A drone's camera head tilts from level to straight down. This is its front half. Datum on the tilt axis: x left, z up, distances ahead positive.

- Rear half: meets it at 0. Two 1.4 mm screws come from behind at (x -8.6, z 6.2) and (8.6, -6.6).
- Journals: 6.4 mm across, reach in from both sides to x ±11.9. The head turns on them between cheeks at x ±13.3.
- Camera: 7.6 mm square and 2.2 mm thick, its face 5.3 ahead, with a 6.2 mm lens at (-5.9, -1.8) that passes through the front.
- Servo: front face 3.1 ahead, x -3.4 to 11.6, z ±3.1. The rear half's wall is 0.3 mm behind its back. The servo must not rattle.
- Bezel: 25.8 x 20.6 mm, lower right corner cut off, glued on 6.4 ahead together with a flat window.

The ground is 13.8 below the axis, and 13.2 once the standing drone has sunk on its open arms. The head weighs about 7 g. It is in full view. 200,000 a year.

The joint runs through the tilt axis, so each half has half of the journal bores and the head simply closes round them. The bore is 6.65 mm on 6.4 mm journals, free enough for a small servo.

It is a shallow box in ABS, injection moulded and painted, with 1.1 mm walls. The outline follows the bezel and is 25.8 mm wide, which leaves 0.4 mm to each cheek. Its lowest front corner swings at about 12.3 mm, inside the 13.2 mm that are left to the ground when the drone stands.

Inside, everything rises from the front wall toward the joint, so one core forms it. Two ribs place the camera above and below, with its lens in a 6.4 mm hole. Two more end 3.15 mm ahead of the axis, and the servo rests on them. Two 3.2 mm bosses take the screws, so no screw head shows from the front.

Between ribs and rear half alone the servo rattles: it has 0.05 mm free ahead and 0.3 mm behind. So a pad of soft foam, 8 x 5 x 0.8 mm, is stuck into the rear half behind the servo, midway between the two ribs, before the servo goes in; squeezed to 0.35 mm, it holds the servo against them. That sets the servo's shaft 0.05 mm ahead of the axis, less than the 0.125 mm that the journals have a side.

On a flat front wall the camera's back lies 3.1 mm ahead, and the servo touches it before it meets the ribs. So the camera's seat is sunk 0.2 mm into the wall. That leaves 0.9 mm of wall there, and 0.15 mm between the camera and a servo that rests on its ribs. The camera's designer is asked to place its face 5.5 ahead instead of 5.3; the lens then stands 0.2 mm proud of the window, still 1.1 mm behind the bezel's front.

CAD program (build123d, mm):

```python
"""Camera front, about the tilt axis: x left, z up, and ahead is -y. Heights on Plane.XZ run ahead."""

import math
from types import SimpleNamespace as Sizes
from build123d import *

DRAFT = 1.0
RIB_DRAFT = 0.6
PLAY, RUNNING = 0.1, 0.25  # a side between mouldings, and in all where one must turn freely on another
SMALL = Sizes(d=1.4, pilot=1.1, clear=1.6, head=2.7, head_high=1.15, well=3.0, boss=3.2)  # thread-forming screws
HEAD = [(-8.8, -10.5, 2), (12.9, -10.4, 2.5), (12.9, 10.1, 2), (-12.9, 10.1, 1.6), (-12.9, -6.0, 2)]
HEAD_TAIL = [(-8.0, -5.6, 1.6), (12.65, -5.6, 1.8), (12.65, 5.6, 1.8), (-12.0, 5.6, 1.6), (-12.0, -3.0, 1.6)]
HEAD_FRONT = 6.4
HEAD_KNEE = 5.5
HEAD_BACK = 11.8
HEAD_WALL = 1.1
LENS = (-5.9, -1.8, 6.2)
CHEEK = Sizes(x=13.3, steps=((9.5, 18.7), (7.7, 20.2), (5.3, 21.5)), journal=6.4, reach=11.9, screw=(15.9, 5.9), seat=5.0, lug_r=6.0)
SERVO = Sizes(long=13.5, thick=6.2, high=15.0, top=11.6, spline=3.0, flat=1.0, spline_top=14.6)
MODULE = Sizes(side=7.6, thick=2.2)
MODULE_SUNK = 0.2  # the camera's seat in the front wall, which keeps its back clear of the servo
HEAD_SCREWS = [(-8.6, 6.2), (8.6, -6.6)]


def outline(points, inset=0.0, level=0.0, on=Plane.XY):
    """The face within anticlockwise points (x, y, corner radius), moved in by inset."""
    corners, ends = [Vector(p[0], p[1], level) for p in points], []
    for k, here in enumerate(corners):
        a, b = (here - corners[k - 1]).normalized(), (corners[(k + 1) % len(corners)] - here).normalized()
        turn = math.atan2(a.cross(b).Z, a.dot(b))
        inward = (Vector(-a.Y, a.X) + Vector(-b.Y, b.X)).normalized()
        here += inward * (inset / math.cos(turn / 2))
        r = points[k][2] if len(points[k]) > 2 else 0
        r = r and max(r - math.copysign(1, turn) * inset, 0.15)
        run = r * abs(math.tan(turn / 2))
        ends.append((here - a * run, here + inward * math.copysign(r / math.cos(turn / 2) - r, turn), here + b * run, r))
    edges = []
    for (start, middle, end, r), following in zip(ends, ends[1:] + ends[:1]):
        edges += [Edge.make_three_point_arc(start, middle, end)] if r else []
        edges += [Edge.make_line(end, following[0])] if (following[0] - end).length > 1e-4 else []
    return Face(Wire(edges)).transform_shape(on.reverse_transform)


def lean(height, draft=DRAFT):
    return abs(height) * math.tan(math.radians(draft))


def blend(levels, on=Plane.XY):
    """A ruled solid through levels (height, points, inset)."""
    return Solid.make_loft([outline(points, inset, level, on).outer_wire() for level, points, inset in levels], ruled=True)


def pad(points, root, tip, inset=0.0, draft=DRAFT, edge=0.0, on=Plane.XY):
    """An extrusion that narrows by its draft from root to tip, with a chamfer round the tip."""
    if not draft and not edge:
        return Solid.extrude(outline(points, inset, root, on), on.z_dir * (tip - root))
    knee, less = tip - math.copysign(edge, tip - root), inset + lean(tip - root, draft)
    return blend([(root, points, inset), (knee, points, less)] + [(tip, points, less + edge)] * bool(edge), on)


def turned(profile, at=(0, 0), on=Plane.XY):
    """A solid of revolution from (radius, height, corner radius), about the normal of a plane."""
    return Solid.revolve(outline(profile, on=Plane.XZ), 360, Axis.Z).moved(on.location * Pos(*at[:2]))


def post(at, d, root, tip, draft=RIB_DRAFT, on=Plane.XY):
    """A round boss, or the core pin of a hole: d at its tip, wider toward its root."""
    return turned([(0, root), (d / 2 + lean(tip - root, draft), root), (d / 2, tip), (0, tip)], at, on)


def rod(at, d, root, tip, on=Plane.XY):
    return post(at, d, root, tip, 0, on)


def pilot(at, screw, mouth, floor, on=Plane.XY, draft=0.0):
    """The cored hole for a thread-forming screw, with its lead-in."""
    way, r = math.copysign(1, floor - mouth), screw.pilot / 2
    return turned([(0, mouth - way * 0.1), (r + 0.35, mouth - way * 0.1), (r, mouth + way * 0.25), (r - lean(floor - mouth, draft), floor), (0, floor)], at, on)


def rib(a, b, root, tip, thick=1.0, on=Plane.XY):
    """A straight rib from a to b, of that thickness at its tip."""
    a, b = Vector(*a[:2]), Vector(*b[:2])
    side = (b - a).normalized().cross(Vector(0, 0, 1)) * (thick / 2)
    return pad([(p.X, p.Y) for p in (a + side, b + side, b - side, a - side)], root, tip, -lean(tip - root, RIB_DRAFT), RIB_DRAFT, on=on)


def join(*shapes):
    add(list(shapes))


def cut(*shapes):
    add(list(shapes), mode=Mode.SUBTRACT)


def head_form(side, inset=0.0):
    """The front (side 1) or rear (side -1) half of the camera's head, or the room within it."""
    start = (-side * bool(inset), HEAD, inset - lean(bool(inset)))
    if side > 0:
        return blend([start, (HEAD_FRONT - inset, HEAD, inset + lean(HEAD_FRONT - inset))], Plane.XZ)
    return blend([start, (-HEAD_KNEE + inset * 0.35, HEAD, inset + lean(HEAD_KNEE)), (-HEAD_BACK + inset, HEAD_TAIL, inset)], Plane.XZ)


def journal_bore():
    return rod((0, 0), CHEEK.journal + RUNNING, -14, 14, Plane.YZ)


floor, half, (x, z, d) = HEAD_FRONT - HEAD_WALL, MODULE.side / 2 + PLAY, LENS
with BuildPart() as front:
    add(head_form(1))
    cut(head_form(1, HEAD_WALL), journal_bore())
    # the camera's seat, a little wider than the fence that places it
    seat = [(x - half, z - half), (x + half, z - half), (x + half, z + half), (x - half, z + half)]
    cut(pad(seat, floor - 0.1, floor + MODULE_SUNK, -PLAY, on=Plane.XZ))
    # bosses, the camera's fence and the ribs that a foam pad behind the servo holds it against
    join(*(post(at, SMALL.boss, floor + 0.5, 0, on=Plane.XZ) for at in HEAD_SCREWS))
    join(*(rib((x - 2, z + s * (half + 0.5)), (x + 2, z + s * (half + 0.5)), floor + 0.5, floor - 1.6, on=Plane.XZ) for s in (1, -1)))
    join(*(rib((at, -2.5), (at, 2.5), floor + 0.5, SERVO.thick / 2 + 0.05, on=Plane.XZ) for at in (0.5, 9.5)))
    cut(rod((x, z), d + 2 * PLAY, floor - 0.1, HEAD_FRONT + 1, Plane.XZ), *(pilot(at, SMALL, 0, 4.8, Plane.XZ) for at in HEAD_SCREWS))

result = front.part
```
